Enclosure body for a cart's electrics, 60 a year; room 1,500 x 300 x 240 mm deep. Datum: middle of the back wall's inner face; u along, v up, d out, in mm.

M4 fixings on the back wall:
- controllers 390/±66: ±87/±39
- contactor 130/-60: ±42
- minus bar -130/-108: ±77
- fuses -150/-25, -150/26: ±57
- converter -400/45: ±52
- receiver -158/90: ±57

Logic board 70/50: eight press-in standoffs, 4.2 holes, at ±89/0, ±89/±54, 0/±54. Two M20 glands: 225/118, -65/118.

It hangs from rails at v 140 by M8 screws at u -200 and 580, d 75 and 160. Front plates with foam gaskets screw on with M4 at v ±126, evenly spaced: three from u -638 to -262, seven from -238 to 638. Separate plates close the ends at u ±650; uprights complete the front rim. Equipment weighs about 10 kg. Workshop dust.

One sheet can make back, top, bottom and both front lips: 2.5 mm DC01, bent four times into a C, 1,300 mm long, 280 high and 205 deep. The ends stay open for their plates, so no corner has to be folded in two directions and each bend runs straight through.

The lips are 24 mm wide. That gives the gasket a land on both sides of the screws at v ±126 and leaves an opening 232 mm high for fitting the units.

Thin sheet holds no useful M4 thread, so the 20 unit fixings and 20 lip fixings are 5.4 mm holes for clinch nuts. They are drilled, as these nuts need a true hole. The board has eight 4.2 mm holes, the glands two of 20.3. Four 9 mm holes in the top take the M8 screws; two of them would carry the box. Powder coating follows the welding.

CAD program (CadQuery, mm):

```python
"""Control box, drawn lying on its back: X is u, Y is v and Z is d."""

import cadquery as cq

SIDES = (1, -1)  # right, left
CLEAR = {3: 3.4, 4: 4.5, 5: 5.5, 6: 6.6, 8: 9, 10: 11, 12: 13.5, 16: 18}  # clearance holes by thread
CLINCH_HOLE = 5.4
SHEET = 2.5
CONDUIT_D = 14
WELD_PLAY = 0.5
BOX_L = 1300
BOX_H = 280
BOX_D = 205
BOX_LIP = 24
BOX_FRONT = BOX_D - SHEET
BOX_POST_V = -WELD_PLAY / 2
BOX_BOLTS = (-200, 580)
BOX_RAILS = (75, 160)
PANEL_EDGE = -250
LIP_SCREW = 126
PANEL_SPAN, DOOR_SPAN = (-BOX_L / 2, PANEL_EDGE, 3), (PANEL_EDGE, BOX_L / 2, 7)  # from, to, screws along a lip
CONTROLLER, CONTACTOR, BUS_BAR, MAIN_FUSE = (190, 110, 44), (100, 50, 60), (170, 34, 22), (130, 40, 22)  # foot, width, height
CONVERTER, RECEIVER = (120, 64, 32), (130, 64, 36)
DEVICE_EAR = 16
ON_WALL = {"Motor controller": (CONTROLLER, ((390, 66), (390, -66))), "Contactor": (CONTACTOR, ((130, -60),)), "Minus bar": (BUS_BAR, ((-130, -108),)),
           "Main fuse": (MAIN_FUSE, ((-150, -25),)), "Charge fuse": (MAIN_FUSE, ((-150, 26),)),  # both behind the cover, which carries no wires
           "Converter": (CONVERTER, ((-400, 45),)), "Radio receiver": (RECEIVER, ((-158, 90),))}
BOARD_AT = (70, 50)
STANDOFF = (4.2, 12)
BOARD_SCREWS = [(x, y) for x in (-89, 0, 89) for y in (-54, 54)] + [(-89, 0), (89, 0)]
PANEL_PLAY = 0.3
SMALL_GLAND = (20, 24, CONDUIT_D)
WALL_GLANDS = ((225, 118), (-65, 118))


def rim_screws(start, end, count):
    """The screws of panel or cover: a row in each lip of the box, and one in each upright."""
    us = [start + BOX_LIP / 2 + k * (end - start - BOX_LIP) / (count - 1) for k in range(count)]
    return [(u, s * LIP_SCREW) for u in us for s in SIDES] + [(us[0], BOX_POST_V), (us[-1], BOX_POST_V)]


def ears(size):
    """Where the screws of a unit on the back wall stand."""
    return [(s * (size[0] - DEVICE_EAR) / 2, v) for s in SIDES for v in ((size[1] / 2 - DEVICE_EAR, DEVICE_EAR - size[1] / 2) if size == CONTROLLER else (0,))]


WALL_SCREWS = [(u + du, v + dv) for size, places in ON_WALL.values() for u, v in places for du, dv in ears(size)]
PANEL_SCREWS, DOOR_SCREWS = rim_screws(*PANEL_SPAN), rim_screws(*DOOR_SPAN)
BOX_HANGS = [(u, d) for d in BOX_RAILS for u in BOX_BOLTS]

# The folded sheet: bent square at an inside radius of one thickness, open at the front between the lips
UPWARD = (True, True, False)
inside = cq.Workplane("XY").box(BOX_L, BOX_H - 2 * SHEET, BOX_FRONT - SHEET, centered=UPWARD).edges("|X").fillet(SHEET)
mouth = cq.Workplane("XY", origin=(0, 0, BOX_D / 2)).box(BOX_L, BOX_H - 2 * BOX_LIP, BOX_D / 2, centered=UPWARD)
box = (
    cq.Workplane("XY", origin=(0, 0, -SHEET))
    .box(BOX_L, BOX_H, BOX_D, centered=UPWARD)
    .edges("|X").fillet(2 * SHEET)
    .cut(inside)
    .cut(mouth)
)

back = cq.Workplane("XY")
front = cq.Workplane("XY", origin=(0, 0, BOX_FRONT))
top = cq.Workplane("XZ", origin=(0, BOX_H / 2 - SHEET, 0))  # inner face of the upper wall, drilled outward

box = (
    box.copyWorkplane(back)
    .pushPoints(WALL_SCREWS)
    .hole(CLINCH_HOLE, SHEET)
    .copyWorkplane(back)
    .pushPoints([(BOARD_AT[0] + x, BOARD_AT[1] + y) for x, y in BOARD_SCREWS])
    .hole(STANDOFF[0], SHEET)
    .copyWorkplane(back)
    .pushPoints(WALL_GLANDS)
    .hole(SMALL_GLAND[0] + PANEL_PLAY, SHEET)
    .copyWorkplane(front)
    .pushPoints([(u, v) for u, v in PANEL_SCREWS + DOOR_SCREWS if v != BOX_POST_V])
    .hole(CLINCH_HOLE, SHEET)
    .copyWorkplane(top)
    .pushPoints(BOX_HANGS)
    .hole(CLEAR[8], SHEET)
)

result = box
```
